A robot's cast base is open underneath so that a motor and belt can be fitted and serviced. This part closes the opening.

- Datum: centre of the base, X forward, seen from below. The plate lies in a recess 8.5 mm deep. Its outline is an arc of radius 80 about the datum and two corners of radius 18 about (-93, ±33), joined by tangents.
- The recess floor has twelve M4 threads at (69, ±26.8), (33.9, ±65.8), (-17.5, ±71.9), (-59.3, ±57.6), (-96.3, ±44.6) and (-105, ±16).
- A soft gasket 3.5 mm wide lies in a groove inside the threads and stands 0.35 mm proud.
- Nothing, screw heads included, may touch the stand at the recess's mouth.
- Must keep out water at 1 m depth, and stand oil and washing.
- 3,000 a year.

The plate must press the gasket flat, resist 0.01 MPa of water and leave room for screw heads in 8.5 mm. I take 3.04 mm sheet. With M4 socket heads of 4 mm it uses 7.04, so 1.46 mm stays free above the stand.

Stiffness is ample. As a clamped disc of 74 mm radius it bows 0.01 × 74⁴ / (64 × 180,000) = 0.03 mm under that water, against 0.35 mm of gasket squeeze.

The outline follows the recess 0.5 mm inside it, so the plate drops in without fitting. Twelve holes of 4.5 mm match the threads, which are nowhere more than 54 mm apart. The plate seats metal to metal, and the gasket's groove sets its squeeze.

5052 aluminium resists washing water and is anodised rather than painted. With no bends, threads or counterbores, laser cutting makes the whole part and needs no tool.

The part in FreeCAD (millimetres):

```python
"""Bottom plate."""

import FreeCAD as App
import Part
from FreeCAD import Vector
from math import acos, atan2, cos, degrees, hypot, radians, sin

CLEARANCE = {3: 3.4, 4: 4.5, 5: 5.5, 6: 6.6, 8: 9}
HATCH = [(0, 0, 80), (-93, 33, 18), (-93, -33, 18)]
PLATE = 3.04


def polar(r, angle):
    return r * cos(radians(angle)), r * sin(radians(angle))


def outline_round(circles, inset=0):
    """The outline that runs anticlockwise round circles (x, y, r) on their tangents."""
    circles = [(x, y, r - inset) for x, y, r in circles]
    pairs = list(zip(circles, circles[1:] + circles[:1]))
    normals = [degrees(atan2(b[1] - a[1], b[0] - a[0]) - acos((a[2] - b[2]) / hypot(b[0] - a[0], b[1] - a[1]))) for a, b in pairs]
    at = lambda c, angle: Vector(c[0], c[1], 0) + Vector(*polar(c[2], angle), 0)
    edges = []
    for k, (a, b) in enumerate(pairs):
        turn = (normals[k] - normals[k - 1]) % 360
        edges.append(Part.Arc(at(a, normals[k - 1]), at(a, normals[k - 1] + turn / 2), at(a, normals[k])).toShape())
        edges.append(Part.LineSegment(at(a, normals[k]), at(b, normals[k])).toShape())
    return Part.Face(Part.Wire(edges))


def along_rim(face, inset, near):
    """Points (x, y) that stand inset from an outline, next to the given ones."""
    spots = []
    for x, y in near:
        point = Vector(x, y, 0)
        edge = face.OuterWire.distToShape(Part.Vertex(point))[1][0][0]
        out = (edge - point).normalize()
        spots.append((round(edge.x - inset * out.x, 1), round(edge.y - inset * out.y, 1)))
    return spots


HATCH_SCREWS = along_rim(outline_round(HATCH), 6, [(x, way * y) for x, y in ((67, 26), (33, 64), (-17, 70), (-58, 54), (-95, 41), (-104, 16))
                                                   for way in (1, -1)])


def bottom_plate():
    plate = outline_round(HATCH, 0.5).extrude(Vector(0, 0, PLATE))
    holes = [Part.makeCylinder(CLEARANCE[4] / 2, PLATE + 2, Vector(x, y, -1)) for x, y in HATCH_SCREWS]
    return plate.cut(holes)


result = bottom_plate()
Part.show(result)
```
